- One of two crossed bars that stiffen a guitar's top from inside against the roll of its bridge.
- Datum: the crossing, on the body's middle line. The bar runs at 49 degrees to that line.
- Top's underside: along the bar it curves to a radius of about 15.8 m, falling away at both ends.
- The other bar crosses at 82 degrees. It is 8 mm wide and fills the space from 7.5 to 15 mm off the top.
- An 8 x 3 mm strip, 60 mm long, is glued on this bar's free edge over the crossing.
- Rim: notches 8.2 mm wide and 2.35 mm deep take the ends. Along the bar's middle these lie 253 mm from the crossing on the long leg and 190 mm on the short one.
- The bridge's end sits over the long leg, about 100 mm out. Its 9 N m of roll is shared by both bars.
- 20,000 a year, indoors.

Stiffness for little mass points to spruce. The bar is sawn 8 mm wide, then routed from its side, so the curved glue face, the scallop and the tips come from one profile.

It stands 15 mm high at the crossing. By the bridge it dips to 10.5 mm, to let the top move there. That is the weakest section near the load, 8 x 10.5² / 6 = 147 mm³, and the bridge above helps it.

The lap is cut in the free edge, 8.05 mm wide and half the height. It leaves about 74 mm³, which would be the weak point of the bar. With the strip glued across it the figure is about 290 mm³.

Toward each end the bar falls to a tip 2.3 mm high, which fits the notch. The ends are mitred to the rim's outline.

The model, in FreeCAD:

```python
"""X brace under. This bar is lapped on its free edge, under the glued strip; the other bar on its glue face.

The origin is the crossing, on the glue face; +X runs down the long leg, on the treble side."""

from math import radians, sin, tan
import FreeCAD as App
import Part
from FreeCAD import Vector

GLUE = 0.05
BODY_L = 480
RIM = [(0, 0), (75, 0), (175, 21), (211, 146), (132, 283), (148, 392), (137, 467), (70, BODY_L), (0, BODY_L)]  # corners of the half outline
RIM_R = [350, 90, 165, 130, 220, 54, 250]  # radius at each corner, from the tail
TOP_R = 9000  # arched across its width only
BINDING_T = 1.5
BRACE_W = 8
BRACE_END = 2.3
SCALLOP_R = 80
TIP_RUN, RISE_RUN = 26, 50  # a brace's low tip, and its rise to full height
X_Y, X_ANGLE, X_H, X_DIP_H, X_DIP = 250, 49, 15, 10.5, (50, 100, 150)  # crossing, angle to the middle line, scallop by the bridge
REBATE = BINDING_T + GLUE


def fillet_polyline(points, radii):
    """Edges of a polyline, with a radius at each corner between its ends."""
    edges = []
    reached = points[0]
    for before, corner, after, radius in zip(points, points[1:], points[2:], radii):
        back, ahead = (before - corner).normalize(), (after - corner).normalize()
        half = back.getAngle(ahead) / 2
        run = radius / tan(half)
        first, last = corner + back * run, corner + ahead * run
        middle = corner + (back + ahead).normalize() * (radius / sin(half) - radius)
        edges.append(Part.LineSegment(reached, first).toShape())
        edges.append(Part.Arc(first, middle, last).toShape())
        reached = last
    edges.append(Part.LineSegment(reached, points[-1]).toShape())
    return edges


def outline(inset):
    """A thin slab of the body's outline, about Z = 0."""
    corners = RIM[1:-1]
    rows = [RIM[0], *corners, *[(-x, y) for x, y in reversed(corners)], RIM[0]]
    edges = fillet_polyline([Vector(x, y, -1) for x, y in rows], RIM_R + RIM_R[::-1])
    return Part.Face(Part.Wire(edges)).makeOffset2D(-inset).extrude(Vector(0, 0, 2))


def span(place, width):
    """Where the two flanks of a brace at place stop behind the binding: (starts, ends)."""
    body = outline(REBATE + 2 * GLUE)
    to_brace = place.inverse()
    starts, ends = [], []
    for y in (-width / 2, width / 2):
        line = Part.makeLine(place.multVec(Vector(-BODY_L, y, 0)), place.multVec(Vector(BODY_L, y, 0)))
        crossings = [to_brace.multVec(vertex.Point).x for vertex in line.common(body).Vertexes]
        starts.append(min(crossings))
        ends.append(max(crossings))
    return starts, ends


def brace(width, rows, curve):
    """A brace along X with its glue face on Z = curve * x**2; rows (x, z) are joined by the scallops' radius."""
    y = -width / 2
    points = [Vector(x, y, z) for x, z in rows]
    start, end = [Vector(x, y, curve * x * x) for x in (rows[0][0], rows[-1][0])]
    edges = fillet_polyline(points, [SCALLOP_R] * (len(rows) - 2))
    edges += [
        Part.LineSegment(points[-1], end).toShape(),
        Part.Arc(end, Vector(0, y, 0), start).toShape(),
        Part.LineSegment(start, points[0]).toShape(),
    ]
    return Part.Face(Part.Wire(edges)).extrude(Vector(0, width, 0))


def tipped(start, end, height, curve, middle=()):
    """Rows of a brace that runs out to a low tip at each end."""
    tips = [(x, BRACE_END + curve * x * x) for x in (start, start + TIP_RUN, end - TIP_RUN, end)]
    return [*tips[:2], (start + TIP_RUN + RISE_RUN, height), *middle, (end - TIP_RUN - RISE_RUN, height), *tips[2:]]


def tucked(place, width, curve, height, middle=()):
    """A brace that runs through lining and side at both ends, which are mitred to the rim."""
    starts, ends = span(place, width)
    corners = [(starts[0], -width / 2), (ends[0], -width / 2), (ends[1], width / 2), (starts[1], width / 2)]
    points = [Vector(x, y, -2 * height) for x, y in corners]
    mitred = Part.Face(Part.makePolygon(points + points[:1])).extrude(Vector(0, 0, 4 * height))
    return brace(width, tipped(min(starts), max(ends), height, curve, middle), curve).common(mitred)


# +X runs down the treble leg, +Z into the body
X_ARM = App.Placement(Vector(0, X_Y, 0), App.Rotation(Vector(0, 0, 1), X_ANGLE - 90)).multiply(
    App.Placement(Vector(0, 0, 0), App.Rotation(Vector(1, 0, 0), 180))
)
X_BOW = sin(radians(X_ANGLE)) ** 2 / (2 * TOP_R)  # the arm follows the top's arch by X_BOW * x**2

# Where the other arm crosses
lap = Part.makeBox(
    4 * BRACE_W, BRACE_W + GLUE, X_H + GLUE, Vector(-2 * BRACE_W, -(BRACE_W + GLUE) / 2, (X_H - GLUE) / 2)
)
lap.rotate(Vector(0, 0, 0), Vector(0, 0, 1), 2 * X_ANGLE)

result = tucked(X_ARM, BRACE_W, X_BOW, X_H, list(zip(X_DIP, (X_H, X_DIP_H, X_H)))).cut(lap)
Part.show(result)
```
